- Holds a servo motor and the fixed bearing block of a ball screw in line on a machined deck. The screw drives a transfer carriage.
- Datum: the motor's mounting face, the screw's axis and the deck. The axis is 50 mm above the deck.
- Motor: flange 80 mm square, spigot 70 x 3 mm, four M6 screws on a 90 mm circle; 2.4 N·m, 7 N·m at peak.
- Bearing block: 88 mm wide, from 93 to 128 mm behind the motor's face, its axis 34 mm above its base. Four M8 screws pass down through it, 70 mm apart across the axis, at 101 and 120 mm.
- Coupling: 49 mm across, from 13 to 72 mm.
- A sheet cover rests on the part 94 mm above the deck and needs one M5 thread, 6 mm behind the motor's face and 21 mm from the axis, on the side away from the stop block.
- Screw thrust: up to 1,600 N.
- A stop block stands 52 mm to one side of the axis, from 108 to 148 mm.
- Yearly need: 12.

Motor and screw share one axis, so I put both their seats on one piece: an L milled from a block of mild steel. Milling makes the motor's face square to the foot; a welded upright would pull out of square and need the same cuts afterwards.

The foot is 16 mm thick, because the bearing block's 34 mm must come up to 50 mm. It runs 128 mm back under the whole block, whose four long screws clamp block and foot to the deck together. Two more M8 screws hold the foot 30 mm behind the motor's face. The coupling turns 9.5 mm above it.

The upright is 12 mm thick, which gives the M6 screws a thread of twice their diameter. Its 70 mm bore centres the motor. At 96 mm wide it keeps 13 mm of metal beside the bore, and the foot passes the stop block with 4 mm to spare. The top edge, at 94 mm, takes the cover's screw. The part is blackened.

The model, in OpenSCAD:

```openscad
// Motor foot. Carries the motor and the screw's fixed support in line.
// Drawn where it stands in the machine: the motor's face lies on y = 472, the foot behind it toward +y;
// the screw's axis is at x = 250, z = 50, and the deck is z = 0.

$fn = 96;
eps = 0.01;

CLEAR_8 = 9;

SERVO_80_BOLTS = 90;
SERVO_80_SPIGOT = 70;
LEAD_X = 250;
LEAD_Z = 50;
LEAD_Y = 600;
RISER_T = 16;
TRANSFER_MOTOR_Y = LEAD_Y - 128;
SCREW_COVER_Z = LEAD_Z + 44;
SCREW_COVER_HOLE = [LEAD_X + 21, TRANSFER_MOTOR_Y + 6, SCREW_COVER_Z];

width = 96;
plate_t = 12;
y = TRANSFER_MOTOR_Y;

function pair(apart, middle = 0) = [middle - apart / 2, middle + apart / 2];

FIXED_BOLTS = [for (u = pair(70, LEAD_X), v = pair(19, LEAD_Y - 17.5)) [u, v]];
MOTOR_FOOT_BOLTS = [for (u = pair(76, LEAD_X)) [u, TRANSFER_MOTOR_Y + 30]];

// Upright plate, with the motor's spigot and bolt holes
module motor_plate() {
    difference() {
        translate([0, y + plate_t, 0])
            rotate([90, 0, 0])
                linear_extrude(plate_t)
                    difference() {
                        translate([LEAD_X - width / 2, 0])
                            square([width, SCREW_COVER_Z]);
                        translate([LEAD_X, LEAD_Z]) {
                            circle(d = SERVO_80_SPIGOT);
                            for (a = [45 : 90 : 315])
                                rotate(a)
                                    translate([SERVO_80_BOLTS / 2, 0])
                                        circle(d = 6);
                        }
                    }

        translate(SCREW_COVER_HOLE - [0, 0, 13])
            cylinder(d = 5, h = 13 + eps);
    }
}

// Base behind the plate, bolted down
module base() {
    linear_extrude(RISER_T)
        difference() {
            translate([LEAD_X - width / 2, y + plate_t])
                square([width, LEAD_Y - y - plate_t]);
            for (p = concat(FIXED_BOLTS, MOTOR_FOOT_BOLTS))
                translate(p)
                    circle(d = CLEAR_8);
        }
}

union() {
    motor_plate();
    base();
}
```
